Many joints of this brick-built robot need a pivot that is fixed in one piece and free in the next. Please design it as one part for all of them; we use 360,000 a year.

Datum is the plane between the two pieces. On the minus side, from −0.1 to −7.9 mm, lies a cross-shaped hole: slots of 1.85 mm, 4.85 mm across, with two opposite seats at 4.75 mm. It has no counterbore. On the plus side, from 0.1 to 7.9 mm, lies a round 4.9 mm hole, counterbored 6.2 × 0.8 mm at both faces. In most places both pieces are ABS.

The knee is the worst joint. It rocks 15 times a minute, dry, and takes 18 N across the free half if the foot is blocked. The free piece must snap on and come off by hand.

Half axle, half pin: each end follows the hole it sits in.

The minus end is a cross of 4.8 mm with 1.8 mm ribs, 7.9 mm long and chamfered 0.4 mm to find its hole. The ribs keep this half from turning, and two of them meet the 4.75 mm seats and grip by 0.05 mm, so it stays in.

The plus end is a smooth 4.7 mm pin with 0.2 mm of play. A slit and two 5.5 mm lips snap it into the far counterbore. The 6.0 mm collar is only 0.8 mm long and lies wholly on this side, since the cross hole has no recess for it.

Acetal gives a dry bearing on ABS and a springy snap. At the knee the pressure is 18 / (4.7 × 6.2) = 0.6 MPa. The 2.8 mm bore begins 1.1 mm in, so the pin stays solid where its two halves join. The collar's flat is there for the gate.

The model, in CadQuery:

```python
"""Axle pin. A smooth pin along +X on a cross axle along -X."""

import math
import cadquery as cq

U = 8.0                             # hole pitch
WALL = 1.1
FINE_DRAFT = 0.6
AXLE_D, AXLE_RIB = 4.8, 1.8
LEAD_IN = 0.4
END_GAP = 0.1                       # each end of a brick stops this short of the grid
PIVOT_D, PIN_BORE = 4.7, 2.8
LIP_D, LIP_W, LIP_L = 5.5, 2.0, 0.5         # a narrow lip on the crown of each prong, and its lead-in
LIP_RAMP = 45
COLLAR_D, COLLAR_L, GATE_FLAT = 6.0, 1.6, 2.6
SLIT_W = 1.8
SLIT_ROOT = 1.1


def axle(length):
    """A cross axle along -X, from the origin."""
    cross = (
        cq.Workplane("YZ").rect(U, AXLE_RIB).extrude(-length)
        .union(cq.Workplane("YZ").rect(AXLE_RIB, U).extrude(-length))
    )
    return (
        cq.Workplane("YZ").circle(AXLE_D / 2).extrude(-length)
        .faces("<X").chamfer(LEAD_IN)
        .intersect(cross)
    )


def prong():
    """The end of a pin along +X: slit down to SLIT_ROOT, with a snap lip."""
    tip = U - END_GAP
    crest = tip - LIP_L
    ramp = (LIP_D - PIVOT_D) / 2 / math.tan(math.radians(LIP_RAMP))
    outline = (
        cq.Workplane("YZ").circle(PIVOT_D / 2).extrude(U)
        .union(cq.Workplane("YZ").rect(U, LIP_W).extrude(U))
    )
    slit = cq.Workplane("XY").box(2 * (tip - SLIT_ROOT), SLIT_W, U).translate((tip, 0, 0))
    return (
        cq.Workplane("XY")
        .polyline([
            (COLLAR_L / 2, 0),
            (COLLAR_L / 2, PIVOT_D / 2),
            (crest - ramp, PIVOT_D / 2),
            (crest, LIP_D / 2),
            (tip, (PIVOT_D - END_GAP) / 2),
            (tip, 0),
        ])
        .close()
        .revolve(360, (0, 0, 0), (1, 0, 0))
        .intersect(outline)
        .cut(slit)
    )


def gate_flat():
    """What a pin's collar loses on +Y, so that the gate's vestige clears the counterbore."""
    return cq.Workplane("XY").box(2 * COLLAR_L, U, U).translate((0, GATE_FLAT + U / 2, 0))


collar = cq.Workplane("YZ").circle(COLLAR_D / 2).extrude(COLLAR_L / 2).cut(gate_flat())
bore = cq.Workplane("YZ").workplane(offset=WALL).circle(PIN_BORE / 2).extrude(U, taper=-FINE_DRAFT)

result = axle(U - END_GAP).union(collar).union(prong()).cut(bore)
```
